A vacuum drying oven holds its samples on ten removable trays, which the chamber's walls heat through rails and by radiation.

- Area: at least 0.1 m² per tray, for layers up to 8 mm deep.
- Load: 3 kg, evenly spread.
- Rails: two ledges with 380 mm open between them and 410 mm between their upright legs. They begin 4 mm in front of the rear stop and are 306 mm long.
- The tray leaves through a rubber-edged mouth, also 410 mm wide.
- Height: in the top place a rail lies 12.4 mm above the tray's seat. Every tray must fit every place.
- Under the middle of the fifth tray, a sensor shoe 16 mm wide presses up with 0.5 N. The tray slides over it.
- Warm-up should be quick, and even across the tray.
- 200 °C, vacuum, water and ethanol vapour; wiped with alcohol. No paint or zinc.
- 10,000 a year.

Heat has to travel from the rails to the middle of the tray, so the material is aluminium 5052, which conducts about nine times as well as stainless. It stays bare, and its edges are brushed round for the hands.

The tray is 407 × 310 mm. That leaves 1.5 mm on each side in the rails and the mouth, ends flush with the rails' front, and gives 0.125 m² inside.

A flat 1 mm sheet would sag by 5 × 29.4 × 380³ / (384 × 70,000 × 26) = 11.5 mm. Lips 10 mm high make the section about 22 times as stiff, and front and rear then sag by 0.5 mm. They also leave 9 mm of depth inside and pass under the top rail with 2.4 mm to spare.

The underside is plain, so any tray can lie on the sensor shoe.

The blank is laser cut and folded up on four sides. Its corners meet unwelded, with small openings, so liquids need a dish.

CAD program (build123d, mm):

```python
"""Shelf, drawn upside down: its underside is z = 0, and its lips point toward -z. x runs along the oven's depth, y across its width."""

from build123d import *

CORNER_GAP = 0.2
SHELF_W, SHELF_LIP = 407, 10
SHELF_D, SHELF_T = 310, 1
BELOW = (Align.CENTER, Align.CENTER, Align.MAX)


def row(middle, pitch, count=2):
    return [middle + pitch * (k - (count - 1) / 2) for k in range(count)]


def folded(points, t, r=None):
    """The section of a sheet folded along these corners of its middle plane; inside radius r, or one thickness."""
    with BuildSketch() as section:
        with BuildLine():
            FilletPolyline(*points, radius=(r or t) + t / 2)
        trace(line_width=t)
    return section.sketch


def channel(width, depth, t, lip=0):
    """A U with its back on the x axis and its legs toward -y, turned inward by lip."""
    x, y = (width - t) / 2, -t / 2
    leg = [(x, y), (x, t / 2 - depth), (width / 2 - lip, t / 2 - depth)] if lip else [(x, y), (x, -depth)]
    return folded([(-u, v) for u, v in reversed(leg)] + leg, t)


w = SHELF_D
h = SHELF_W
depth = SHELF_LIP
t = SHELF_T
lips = (0, 0)
end_depth = None
closed = True

bend = 2 * t
with BuildPart() as tray:
    extrude(Plane.XZ * channel(w, depth, t, lips[0]), h / 2 - bend, both=True)
    extrude(Plane.YZ * channel(h, end_depth or depth, t, lips[1]), w / 2 - bend, both=True)
    if closed:  # the flanges run on past their bends and meet at the corners
        with Locations([(x, 0, -bend) for x in row(0, w - t)]):
            Box(t, h, depth - bend - (bend if lips[0] else 0), align=BELOW)
        with Locations([(0, y, -bend) for y in row(0, h - t)]):
            Box(w - 2 * (t + CORNER_GAP), t, depth - bend - (bend if lips[1] else 0), align=BELOW)

result = tray.part
```
